Round ultrasonic sensors look out through the sloping plastic wall of a robot's skirt. At each of the four sensors, the wall stands 30 degrees off square to the direction in which the sensor must point. We need a piece that lets the sensor's head bear square outside, and its nut bear square inside.

The sensor has an M18 x 1 barrel, threaded to 30 mm behind its 21 mm head. Its nut is 4 mm thick and 22 mm across flats. A rubber washer, 18 x 22 mm and 0.8 mm thick when squeezed, lies under both head and nut. The wall is 4 mm thick, with an 18.5 mm hole along the sensor's axis.

Rain reaches the outside. The load is only that of a nut tightened by hand. One design for inside and outside is preferred: 2,400 a year.

A ring with one square end and one end cut at 30 degrees does the job on both faces of the wall, turned round for the inside. That is a slice of tube, so it is sawn from PVC tube with alternate square and mitre cuts. It needs no mould, and PVC doesn't mind rain.

The tube is 22 mm outside, to match the washer and nut. Its 1.8 mm wall leaves an 18.4 mm bore, 0.2 mm clear of the barrel all round.

Height on the axis is 7.5 mm. The mitre drops 11 x tan 30° = 6.35 mm to the low side, which leaves an edge of 1.15 mm there instead of a feather. The whole stack is 2 x 7.5 + 4 / cos 30° + 2 x 0.8 + 4 = 25.2 mm, so the nut still sits on the 30 mm of thread. The outer ring is bedded in sealant against the slightly curved wall.

The model, in FreeCAD:

```python
"""Sensor wedge. One lies on each side of the wall, so that a skirt sensor's head and nut bear square. The nut clamps both"""

import FreeCAD as App
import Part
from FreeCAD import Vector

WEDGE_D, WEDGE_WALL, WEDGE_H, WEDGE_ANGLE = 22, 1.8, 7.5, 30

wedge = Part.makeCylinder(WEDGE_D / 2, 2 * WEDGE_H)
wedge = wedge.cut(Part.makeCylinder(WEDGE_D / 2 - WEDGE_WALL, 2 * WEDGE_H))

# All above the sloping plane goes
above = Part.makeBox(2 * WEDGE_D, 2 * WEDGE_D, 2 * WEDGE_D, Vector(-WEDGE_D, -WEDGE_D, 0))
slope = App.Placement(Vector(0, 0, WEDGE_H), App.Rotation(Vector(0, 1, 0), -WEDGE_ANGLE))
wedge = wedge.cut(above.transformed(slope.toMatrix()))

result = wedge
Part.show(result)
```
